The control board of a radio-driven robot lives in an open box of printed PA12, inside a dry bay. It needs a lid against loose screws, dropped tools and dripping condensate. It goes on last, once all the leads are plugged in, and a fitter will take it off to find faults.

The box is 120 × 180 mm outside, with 5 mm corners and walls 3 mm thick. Its rim is level, apart from notches through which the leads leave. Bosses in the four corners take 2.9 mm tapping screws, 9.5 mm long, on a rectangle of 110 × 170 mm; their holes are 11 mm deep. A lead crosses 8 mm above the rim.

There is no load but a hand leaning on it. We build 100 robots a year.

At 100 a year a moulding tool wouldn't pay. The box is already printed in PA12, so the lid is sintered from the same nylon powder: it can share the box's build, matches it in colour and needs no supplier of its own.

It is a flat plate with the box's outline, 120 × 180 mm with 5 mm corners, so no edge stands out to catch a lead. The rim is level and the screws locate the lid, so I leave out a lip; it would also get in the way of the leads in their notches.

The thickness is 3 mm, like the box's walls. A 9.5 mm screw then reaches 6.5 mm into its boss and doesn't touch the bottom of the hole.

The four holes are 4.2 mm, which gives the 2.9 mm screws 0.65 mm of play all round. Holes of 3.3 mm would leave 0.2 mm, too little for the tolerance of two printed parts: sintered nylon holds about ±0.3%, so over the 202 mm between opposite corners the lid and the box can differ by 1.2 mm, or 0.6 mm at each hole. The screws' 5.6 mm heads still cover the holes: 0.6 mm off the middle, a head reaches 2.2 mm on its short side, and the hole 2.1 mm.

CAD program (FreeCAD, mm):

```python
"""Box lid."""

import FreeCAD as App
import Part
from FreeCAD import Vector

BOX = (120, 180, 52)
BOX_WALL = 3
BOX_CORNERS = (110, 170)


def grid(width, height, about=(0, 0)):
    return [(about[0] + i * width / 2, about[1] + k * height / 2) for i in (-1, 1) for k in (-1, 1)]


def slab(size, thickness, radius):
    box = Part.makeBox(size[0], size[1], thickness, Vector(-size[0] / 2, -size[1] / 2, 0))
    upright = [
        e for e in box.Edges
        if abs(e.Vertexes[0].X - e.Vertexes[1].X) < 1e-6 and abs(e.Vertexes[0].Y - e.Vertexes[1].Y) < 1e-6
    ]
    return box.makeFillet(radius, upright)


def make_box_lid():
    lid = slab(BOX, BOX_WALL, radius=5)
    for x, y in grid(*BOX_CORNERS):
        lid = lid.cut(Part.makeCylinder(4.2 / 2, BOX_WALL, Vector(x, y, 0)))  # wide, for the tolerance of two printed parts
    return lid


result = make_box_lid()
Part.show(result)
```
